- Last compound gear before the output of an RC servo.
- Runs on a fixed 1.2 mm steel pin. Heights from the gear deck: the gear below it on the same pin ends at 3.45 mm, and the cover's boss begins at 10.31 mm.
- Driven on one side, 7 mm away, by a glass-filled PBT pinion: 8 teeth, module 0.4 mm, 25 degrees, addendum 0.9, shift +0.2. It's free for meshing from 6.9 to 10.17 mm.
- Drives, 9.1 mm away on the opposite side, a glass-filled PBT wheel: 19 teeth, module 0.65 mm, 25 degrees, addendum 0.9, shift -0.2, from 2.0 to 6.87 mm. Above that wheel stands its 6.4 mm shaft.
- 0.21 N m at stall, a third of it lasting; 214 rpm.
- Greased, in a closed case that gets warm.
- Quantity: 60,000 a year.

The two centre distances settle the teeth: 27 on the wheel, 9 on the pinion. The wheel has to go on top, where it overlaps the output wheel with 0.3 mm between them. Its 11.4 mm diameter passes the output's shaft by 0.2 mm.

The pinion takes the highest tooth load in the train: 0.213 N m / 2.93 mm = 73 N on 3.4 mm of width, or an estimated 130 MPa at the roots. PA6-GF30 bears that when dry. When moist it may not, so stalls must be short. It also avoids running PBT on PBT.

The gear is moulded in one shot. The wheel is cored 1.2 mm deep between hub and rim, which evens out the walls and hides the gates. Its bore of 1.24 mm is 6.7 mm long, the gear's full height, and so keeps it upright on the pin.

The model, in build123d:

```python
"""Third gear. z = 0 is its underside, 3.47 mm above the gear deck; the wheel is on top."""

import math
from collections import namedtuple
from build123d import *

SEAM_BREAK = 0.15
INSIDE_R = 0.3
Stage = namedtuple("Stage", "module pinion wheel pressure addendum clearance shift backlash")
STAGE_3 = Stage(0.4, 8, 27, 25, 0.9, 0.2, 0.2, 0.02)
STAGE_4 = Stage(0.65, 9, 19, 25, 0.9, 0.2, 0.2, 0.025)
WHEEL_GAP = 0.3  # between wheels that overlap; 0.12 or more is left with all end float against it
FACE_3 = 3
FACE_4 = 3.4
THIRD_H = FACE_4 + WHEEL_GAP + FACE_3
THIRD_HUB_D, THIRD_RIM_D, THIRD_CORING = 3.4, 7.8, 1.2
GEAR_BORE = 1.24


def level(z):
    return Plane.XY.offset(z)


def polar(radius, degrees):
    return radius * math.cos(math.radians(degrees)), radius * math.sin(math.radians(degrees))


def at_height(shapes, z):
    """Those edges or faces that lie flat at height z."""
    return ShapeList(s for s in shapes if abs(s.bounding_box().min.Z - z) < 1e-3 and abs(s.bounding_box().max.Z - z) < 1e-3)


def circles(shapes, diameter, z):
    return ShapeList(e for e in at_height(shapes.filter_by(GeomType.CIRCLE), z) if abs(2 * e.radius - diameter) < 0.015)


def tip_radius(stage, teeth, shift):
    return stage.module * (teeth / 2 + stage.addendum + shift)


def toothed(stage, teeth, shift, thinning, turn):
    """An involute spur outline with a tooth on +x, turned by so many degrees; each root is one arc, tangent to both flanks."""
    pressure = math.radians(stage.pressure)
    base, tip = stage.module * teeth / 2 * math.cos(pressure), tip_radius(stage, teeth, shift)
    root = tip - (2 * stage.addendum + stage.clearance) * stage.module
    thickness = math.pi / 2 + 2 * shift * math.tan(pressure) - thinning / stage.module
    half_tooth = thickness / teeth + math.tan(pressure) - pressure  # angles at the base circle
    half_gap = math.pi / teeth - half_tooth

    def root_under(roll):
        return base * (1 / math.cos(half_gap + roll) - math.tan(half_gap + roll) + roll)

    foot = min((k / 1000 for k in range(1000)), key=lambda roll: abs(root_under(roll) - root))
    steps = 4 if teeth < 30 else 2  # a flank is two arcs, or one on a large wheel
    rolls = [foot + (math.sqrt((tip / base) ** 2 - 1) - foot) * k / steps for k in range(steps + 1)]
    flank = [(base * math.hypot(1, roll), math.degrees(half_tooth - roll + math.atan(roll))) for roll in rolls]
    pitch, points = 360 / teeth, []
    for middle in (turn + k * pitch for k in range(teeth)):
        rising, falling = ([polar(r, middle + side * a) for r, a in flank] for side in (-1, 1))
        points += [*rising, polar(tip, middle), *falling[::-1], polar(root, middle + pitch / 2)]
    return Face(Wire([Edge.make_three_point_arc(*arc) for arc in zip(points[::2], points[1::2], points[2::2] + points[:1])]))


def pinion_outline(stage, turn=0.0):
    return toothed(stage, stage.pinion, stage.shift, 0, turn)


def wheel_outline(stage, turn=0.0):
    return toothed(stage, stage.wheel, -stage.shift, stage.backlash, turn)


def gap_on_left(teeth):
    """The turn that brings a gap to -x, to take the mate's tooth."""
    return 180 + 180 / teeth


with BuildPart() as gear:
    with BuildSketch(level(THIRD_H)):
        add(wheel_outline(STAGE_3))
    extrude(amount=-FACE_3)
    extrude(pinion_outline(STAGE_4, gap_on_left(STAGE_4.pinion)), amount=THIRD_H - FACE_3, dir=(0, 0, 1))
    with BuildSketch(level(THIRD_H)):
        Circle(THIRD_RIM_D / 2)
        Circle(THIRD_HUB_D / 2, mode=Mode.SUBTRACT)
    extrude(amount=-THIRD_CORING, mode=Mode.SUBTRACT)
    fillet(at_height(gear.edges(), THIRD_H - THIRD_CORING), INSIDE_R)
    Hole(GEAR_BORE / 2)
    chamfer(circles(gear.edges(), GEAR_BORE, 0), SEAM_BREAK)

result = gear.part
```
